- Holds the solenoid that releases a robot joint's brake, and stops the brake pin at the top of its stroke.
- Datum: the solenoid's rod axis on the housing's rear face; x points outward, z up.
- Housing: M2.5 threads at x 1, y ±14, with 4 mm spacers on them. Dowels of 2 mm at x 1, y ±9.75 stand 6 mm high.
- Solenoid: 30 mm tall, 16 mm wide, from z 7.5. Its back lies at x 7.9 and has M3 threads at z 15 and 30.
- Rod: 2 mm, with a 3 mm clip, moving along z.
- Brake pin: 6 mm, axis at x −2.5. It must stop at z 4.
- A catch plate spins below z 3.1, out to x −2. The rod must never touch it.
- A circuit board at z 16 leaves a notch 18 mm wide.
- The solenoid pulls with 1.6 N open and 8 N closed. A kick of 0.1 s at 1.4 times the current raises this to 16 N at most. The brake spring lifts pin and rod with only 0.5 to 0.8 N.
- 4,500 a year.

Forces are small here: 16 N on the rod's axis stresses the leg by about 31 MPa, and 304 bears some 200. But the rod passes only 1 mm outside a spinning plate, so position decides. An angle of 1.5 mm sheet, laser-cut and bent once, is enough. Stainless 304 needs no plating and carries hardly any of the coil's magnetism to the steel pin.

The foot stands on the spacers with its underside at z 4, so it is itself the pin's stop. It reaches inward to x −4.5, over most of the pin, and stays 0.9 mm above the spinning plate. A 5 mm hole passes the rod and its clip, with 1 mm round the clip. The rod can stand 0.55 mm off, which leaves 0.45 mm for the hole's own shift: it is cut before bending, and a bend can move it by 0.2 or 0.3 mm. A 3.6 mm hole would leave only 0.3 mm for both, so the clip could rub and keep the spring from locking the brake. Inside the 5 mm hole, 2 mm of foot remain to stop the pin.

A bend can't be trusted to a tenth. The two 2.04 mm dowel holes are therefore reamed after bending, measured from the leg's face where the solenoid sits. The 2.9 mm screw holes only clamp.

The leg is 12 mm wide, narrower than the solenoid, so it passes the board's notch. Its round top ends 6 mm above the upper screw.

The model, in FreeCAD:

```python
"""Arm solenoid bracket, drawn with z 0 on its foot's underside, 4 mm above the housing's rear face. Its foot is the brake pin's upper stop. The dowel holes are reamed after bending, from the leg's face: at worst the rod comes 0.55 mm nearer to the arms."""

import FreeCAD as App
import Part
from FreeCAD import Vector

CLEAR = {2: 2.4, 2.5: 2.9, 3: 3.4, 4: 4.5, 6: 6.6, 8: 9}
SLIP = 0.04
BRAKE_STROKE = 3
PIN_TOP = 1  # released, the pin stands clear of the bush's top and the well's floor, so the solenoid's plunger closes fully
SOLENOID_LIFT, ANGLE_T, ANGLE_TOE, EAR_X = PIN_TOP + BRAKE_STROKE, 1.5, 4.5, 1  # the solenoid's bracket stands on two spacers
ANGLE_DOWEL = 2
ANGLE_DOWEL_STEP = 4.25
SOLENOID_Z, ROD_CLIP = 7.5, (3, 0.6)
POST_M = 2.5


class Size:
    """One size of joint. Its frame: the origin where the axes cross, +z toward the cap, +x out of the port."""

    def __init__(s, **sizes):
        s.solenoid, s.coil_axis, s.solenoid_screw = sizes["solenoid"], sizes["coil_axis"], sizes["solenoid_screw"]
        s.ear_y = s.solenoid[1] / 2 + 6


ARM_DRIVE = dict(solenoid=(30, 16, 14), coil_axis=7.9, solenoid_screw=(3, 3, 7380))
SHOULDER = Size(**ARM_DRIVE)


def solenoid_screws(s, x, z=0):
    """The two threads in the back of a solenoid that stands on z."""
    return [Vector(x, 0, z + share * s.solenoid[0]) for share in (0.25, 0.75)]


def angle_leg(s):
    """Width and height of the leg that carries the solenoid."""
    width = s.solenoid[1] - 4
    return width, SOLENOID_Z - SOLENOID_LIFT + 0.75 * s.solenoid[0] + width / 2


def angle_foot(s):
    length = 2 * s.ear_y + 7
    foot = Part.makeBox(ANGLE_TOE + s.coil_axis - ANGLE_T, length, ANGLE_T, Vector(-ANGLE_TOE, -length / 2, 0))
    foot = foot.makeFillet(3, [e for e in foot.Edges if e.BoundBox.ZLength > ANGLE_T / 2])
    holes = [Part.makeCylinder(ROD_CLIP[0] / 2 + 1, ANGLE_T)]  # the clip must pass freely, though rod and bend stand off
    for y in (s.ear_y, -s.ear_y):
        holes.append(Part.makeCylinder(CLEAR[POST_M] / 2, ANGLE_T, Vector(EAR_X, y, 0)))
    return foot.cut(holes)


def angle_dowel_holes(s):
    return [Vector(EAR_X, side * (s.ear_y - ANGLE_DOWEL_STEP), 0) for side in (1, -1)]


s = SHOULDER

t, (width, height) = ANGLE_T, angle_leg(s)
foot = angle_foot(s)

centre = Vector(s.coil_axis - t, -width / 2, 2 * t)
along = Vector(0, 1, 0)
bend = Part.makeCylinder(2 * t, width, centre, along).cut(Part.makeCylinder(t, width, centre, along))
bend = bend.common(Part.makeBox(2 * t, width, 2 * t, centre - Vector(0, 0, 2 * t)))

x, y, shoulder_z = s.coil_axis, width / 2, height - width / 2
sides = Part.makePolygon([Vector(x, y, shoulder_z), Vector(x, y, 2 * t), Vector(x, -y, 2 * t), Vector(x, -y, shoulder_z)])
top = Part.Arc(Vector(x, -y, shoulder_z), Vector(x, 0, height), Vector(x, y, shoulder_z)).toShape()
leg = Part.Face(Part.Wire(sides.Edges + [top])).extrude(Vector(t, 0, 0))

bracket = foot.multiFuse([bend, leg]).removeSplitter()

holes = [Part.makeCylinder((ANGLE_DOWEL + SLIP) / 2, t, place) for place in angle_dowel_holes(s)]
for place in solenoid_screws(s, s.coil_axis + t, SOLENOID_Z - SOLENOID_LIFT):
    holes.append(Part.makeCylinder(CLEAR[s.solenoid_screw[0]] / 2, t, place, Vector(-1, 0, 0)))

result = bracket.cut(holes)
Part.show(result)
```
